The fork carriage of a stacker runs on rollers inside two upright mast channels. Something must keep it from rolling out at either end of each channel. Design that stop, one form for all four places.

- Track: 90 mm wide between the flanges, with a 20 mm web at its back.
- Roller: 89.6 mm in diameter and 30 mm wide; its near side is 2 mm off the web.
- When the forks are down, the carriage rests on the lower stops.
- The upper stops are a reserve and are normally never touched.
- Load: 7.6 kN on one stop, along the track, if the laden carriage rests on the lower pair.
- The back of the web must stay flush.
- The carriage is rolled out through the channel's end for new rollers, so the way must be easy to clear.
- 1,200 a year.

The carriage has to come out for service, so the stop is a block screwed to the web. Two M8 screws go through 9 mm holes, 40 mm apart, into threads in the 20 mm web, and nothing stands out at its back.

The block is 16 mm thick. The roller starts 2 mm off the web, so the two overlap by 14 mm. At 80 mm long it leaves 5 mm to each flange, and it is 22 mm high.

The 7.6 kN act about 9 mm off the web and try to tip the block. Over half its height that pulls 7,600 × 9 / 11 = 6.2 kN, or 3.1 kN a screw. Shear is 3.8 kN a screw. Tightened M8 screws hold both.

It is cut by laser from S355 and drilled. It is symmetrical, so the same piece fits top and bottom, left and right. Zinc plating suits a part that is taken off again.

The model, in FreeCAD:

```python
"""Carriage stop."""

import FreeCAD as App
import Part
from FreeCAD import Vector

STOP_W, STOP_H, STOP_T, STOP_ROWS = 80, 22, 16, (-20, 20)
CLEAR = {8: 9}  # ISO 273, medium

stop = Part.makeBox(STOP_W, STOP_H, STOP_T, Vector(-STOP_W / 2, -STOP_H / 2, 0))
corners = [e for e in stop.Edges if e.BoundBox.ZLength > STOP_T / 2]
stop = stop.makeFillet(3, corners)

holes = [Part.makeCylinder(CLEAR[8] / 2, STOP_T, Vector(y, 0, 0)) for y in STOP_ROWS]
stop = stop.cut(holes)

result = stop
Part.show(result)
```
